Limit switches, stop buttons and a junction box have to be mounted at eight places on a welded steel machine, sixteen places a year. Design one mounting piece for all of them.

Every device has a case 40 mm wide and 90 mm high. Two ears at mid-height measure 68 mm overall and are 5 mm thick. Its M5 × 12 screws are 54 mm apart. The steel behind is a mast flange, a hollow post, a beam web or a hanger plate, from 8 to 20 mm thick.

At the hanger the backing ends 3 mm short of the screw line, so the rest of the device overhangs. Loads are a hand on a stop button and a switch's roller lever. Devices get replaced from the front, often where nobody can reach behind.

Since nobody can reach behind a hollow post, the threads belong in the piece itself. It is a plain S235 plate, laser-cut, drilled and tapped on the bench, then welded wherever a device goes.

It measures 78 × 90 mm. The width leaves 5 mm beyond the ears on each side for the weld, and the height matches the case. Two M5 threads sit 54 mm apart at mid-height.

The thickness is 8 mm. A 12 mm screw through a 5 mm ear enters 7 mm, so it gets good thread and still stops 1 mm short of the steel behind. The same thickness carries the overhang at the hanger, where the screws lie just past the backing. No drilling is needed in the frame.

The part in OpenSCAD (millimetres):

```openscad
// Switch pad.

$fn = 96;

CAP_T = 8;
EAR = 14;
SWITCH = [40, 90, 30];
SWITCH_PAD = [SWITCH[0] + 2 * EAR + 10, SWITCH[1]];

eps = 0.01;

// A rectangular plate about its middle, with holes of diameter d at places.
module plate(length, width, thickness, d, places) {
    difference() {
        cube([length, width, thickness], center = true);
        for (p = places)
            translate(p)
                cylinder(d = d, h = thickness + 2 * eps, center = true);
    }
}

function grid(across, along) = [
    for (b = along ? [-1, 1] : [0], a = across ? [-1, 1] : [0])
        [a * across / 2, b * along / 2, 0]
];

plate(SWITCH_PAD[0], SWITCH_PAD[1], CAP_T, 5, grid(SWITCH[0] + EAR, 0));
```
